In front of a multirotor's body hangs a tray with a horn antenna and its radio. This is the tray's bottom. The datum is the middle between its two side rails; forward is positive.

- The rails are 15 mm angles, 304 mm long, with their outer faces 82 mm to each side. They have M3 threads 73 mm out, at 0 and ±140 mm.
- At ±50 mm, on the same lines, screw tips come 1.5 mm through the rails.
- The radio, 220 g, stands 120 mm behind the datum, with M3 threads 44 mm to each side.
- Two foam pads, 20 × 25 mm, press up on the horn. They stand 48 mm to each side, 50 mm forward.
- Load: 45 N down through the pads in a sharp pull-up.
- The horn's mouth is 190 mm forward.
- Outdoors; 25 a year.

The rails carry the length of the tray, so the floor only spans between their screws. A flat sheet is enough: 1.21 mm 5052-H32, laser-cut, its edges broken on the mill, then anodised.

The rails lie on the sheet, so a load down hangs it from their screws. Each pad bears 22.5 N, 50 mm ahead of one screw and 90 mm behind the next. Lengthwise that bends half the sheet's width to 22.5 × 50 × 90 / 140 / 20 = 36 MPa. The nearer screw takes 14.5 N, 25 mm to the side of the pad's middle, which bends a strip 25 mm wide to 14.5 × 25 / 6.1 = 59 MPa. Even their sum, 95 MPa, is well below the yield of about 160 MPa.

The sheet is 164 mm wide, flush with the rails' outer faces. It runs from 157 mm behind the datum to 202 mm ahead, tapering to 120 mm wide over the last 34 mm. The front edge is 12 mm beyond the horn's mouth, and its effect on the pattern needs measuring. The front corners have a 10 mm radius.

Six 3.4 mm holes take the rails' screws and two the radio's. Four of 4.5 mm give the screw tips room, so the rails lie flat.

The model, in CadQuery:

```python
"""Tray floor. The origin is the datum, on the underside; forward is -y. The constants' y counts from the body's centre, 440 mm behind the datum."""

import cadquery as cq

T_ROOF = 1.21
T_FLOOR = T_ROOF
CLEAR = {3: 3.4, 4: 4.5, 5: 5.5}
ANGLE_LINE = 9
RADIO_AT, RADIO_SCREWS = (0, -320), (88, 0)
TRAY_X = 82
TRAY_BACK = -283
TRAY_NOSE = [(-608, 82), (-642, 60)]
TRAY_RAIL_Y = -440
TRAY_FLOOR_SCREWS = (-140, 0, 140)
TRAY_HOLD = 50


def grid(pitch, centre=(0, 0)):
    return sorted({(centre[0] + i * pitch[0] / 2, centre[1] + j * pitch[1] / 2) for i in (-1, 1) for j in (-1, 1)})


def both_sides(upper):
    return upper + [(x, -y) for x, y in upper[::-1]]


TRAY_LINE = TRAY_X - ANGLE_LINE
STRAP_Y, LUG_Y = TRAY_RAIL_Y - TRAY_HOLD, TRAY_RAIL_Y + TRAY_HOLD
TRAY_SCREWS = [(x, TRAY_RAIL_Y + y) for x in (-TRAY_LINE, TRAY_LINE) for y in TRAY_FLOOR_SCREWS]

edge = [(x, y) for y, x in both_sides([(TRAY_BACK, TRAY_X), *TRAY_NOSE])]
floor = (
    cq.Workplane("XY", origin=(0, -TRAY_RAIL_Y, 0))
    .polyline(edge)
    .close()
    .extrude(T_FLOOR)
    .edges("|Z and (not >Y)")
    .fillet(10)
    .edges("|Z and >Y")
    .fillet(2)
    .pushPoints(TRAY_SCREWS + grid(RADIO_SCREWS, RADIO_AT))
    .circle(CLEAR[3] / 2)
    .cutBlind(T_FLOOR)
    .pushPoints([(-TRAY_LINE, LUG_Y), (TRAY_LINE, LUG_Y), (-TRAY_LINE, STRAP_Y), (TRAY_LINE, STRAP_Y)])
    .circle(CLEAR[4] / 2)  # room for screw tips
    .cutBlind(T_FLOOR)
)

result = floor
```
